Inside a coin tray a grid of thin strips keeps the coins apart. This one runs from side to side; nine lie in each tray, and we need 11,700 a year.

The space between the tray's sides is 287 mm. Seven strips run the other way, 3 thick and 7 high, at a pitch of 36.25 about the middle. Each is slotted from below to half its height, 3.2 wide, wherever it meets one of ours. The grid is put together dry, dropped into the tray as a unit, and rests on felt. The upper edges should lie level. The tray's rim is 8.5 above the felt.

Coins are up to 30 mm across and 4 thick, and the cells must leave room for fingertips. There are 26 trays in a cabinet, so weight counts. Bare coins touch these strips, so no finish that gives off vapour.

Nearly twelve thousand a year, each with seven slots, means the slots must be cut many strips at a time. So the strip is a plain rectangle with square slots straight across, and a pack of 26, one cabinet's worth for one place in the grid, is clamped between backers and cut together.

It is spruce, light and left bare, 286.8 long to drop between the sides. It is 3 mm thick, like the strips that it crosses. At 7 mm high it stands 3 above the thickest coin and stays below the tray's rim.

The slots open upward, 3.5 deep, and meet the other strips' slots half way, so all edges finish level. They are 3.2 wide for a 3 mm strip, which lets the grid go together by hand without splitting. Under each slot 3.5 mm of wood remains, and the felt supports it.

CAD program (CadQuery, mm):

```python
"""Cross divider."""

import cadquery as cq

WIDTH = 660
BOARD = 18
PARTITION = 15
FIT = 0.2  # clearance, in the strip's length and in each slot's width
INNER_W = WIDTH - 2 * BOARD
BAY = (INNER_W - PARTITION) / 2
TRAY_W = BAY - 1.5
SIDE = 8
DIVIDER, DIVIDER_H = 3, 7
COLUMNS = 8
FIELD_W = TRAY_W - 2 * SIDE
COLUMN_PITCH = (FIELD_W + DIVIDER) / COLUMNS
length = FIELD_W
cells = COLUMNS
pitch = COLUMN_PITCH

strip = (
    cq.Workplane("XY")
    .box(length - FIT, DIVIDER, DIVIDER_H)
    .faces(">Z")
    .workplane()
    .rarray(pitch, 1, cells - 1, 1)
    .rect(DIVIDER + FIT, DIVIDER)
    .cutBlind(-DIVIDER_H / 2)
)

result = strip
```
